- Two of these meet face to face and form the magnetic core of a flyback transformer in a solar microinverter.
- Duty: about 3 uH with 4 turns, peaks of 60 A, up to 130 kHz.
- Datum: the winding's axis. The bobbin has a 15.5 mm bore, is 34.3 mm across and 11.7 mm high, and spans both halves. Its wires and feet leave on two opposite sides, within a width of 15 mm.
- A spring clip, 10 mm wide, grips the pair at each of the other two ends. Its legs slope inwards at 6° and reach 6.5 mm in from the end face; its bends have an inner radius of 1.8 mm.
- Room for the pair: 42 mm between the clipped ends, 30 mm across, 20 mm high.
- It is potted, in a unit that works from -40 to 65 °C.
- 2.4 million a year.

At 130 kHz the core needs low loss, so it is MnZn ferrite, pressed along the winding's axis, fired, and ground on the legs. I allow 0.3 T.

The centre leg is 15 mm across: 3 uH x 60 A / (4 x 177 mm²) = 0.25 T. A round leg gives a shorter turn than a square one of equal area. It is ground 0.75 mm below the outer legs, so a pair has a 1.5 mm gap. That gives µ0 x 4² x 177 mm² / 1.5 mm = 2.4 uH, and the field's fringe brings it to about 3.

The outer legs have about 103 mm² each, more than half the centre leg. The back is 3.4 mm thick. The 35 mm window clears the bobbin by 0.35 mm all round and 0.5 mm in height.

Ramps of 6° in the back let the clips hook on. Chamfers of 2 mm make room for their bends: at 1.3 mm the edges would foul the 1.8 mm bends by about 0.07 mm and hold the clips off the end faces. The chamfers leave 2.8 mm of ferrite across the corner, more than the 2.5 mm of the outer legs at their thinnest.

CAD program (build123d, mm):

```python
"""Core half."""

from math import radians, tan
from build123d import *

CORE_L = 40
CORE_W = 25
CORE_H = 9.5
CORE_BACK = 3.4
CORE_LEG = 15
CORE_WINDOW = 35
CORE_GAP = 1.5
CLIP_W = 10
CLIP_R = 1.8
CLIP_HOOK = 6
UP = (Align.CENTER, Align.CENTER, Align.MIN)

with BuildPart() as part:
    Box(CORE_L, CORE_W, CORE_H, align=UP)
    chamfer(part.edges().filter_by(Axis.Y).group_by(Axis.Z)[0], 2)  # clears the clips' bends
    with Locations((0, 0, CORE_BACK)):
        Box(CORE_W + 1, CORE_W, CORE_H, align=UP, mode=Mode.SUBTRACT)
        Cylinder(CORE_WINDOW / 2, CORE_H, align=UP, mode=Mode.SUBTRACT)
        Cylinder(CORE_LEG / 2, CORE_H - CORE_BACK - CORE_GAP / 2, align=UP)
    with BuildSketch(Plane.XZ):  # ramps that the clips hook over
        root = CORE_L / 2 - CLIP_R
        Polygon((root, 0), (root - 5.5, 5.5 * tan(radians(CLIP_HOOK))), (root - 6, 0), align=None)
        mirror(about=Plane.YZ)
    extrude(amount=CLIP_W / 2 + 0.5, both=True, mode=Mode.SUBTRACT)

result = part.part
```
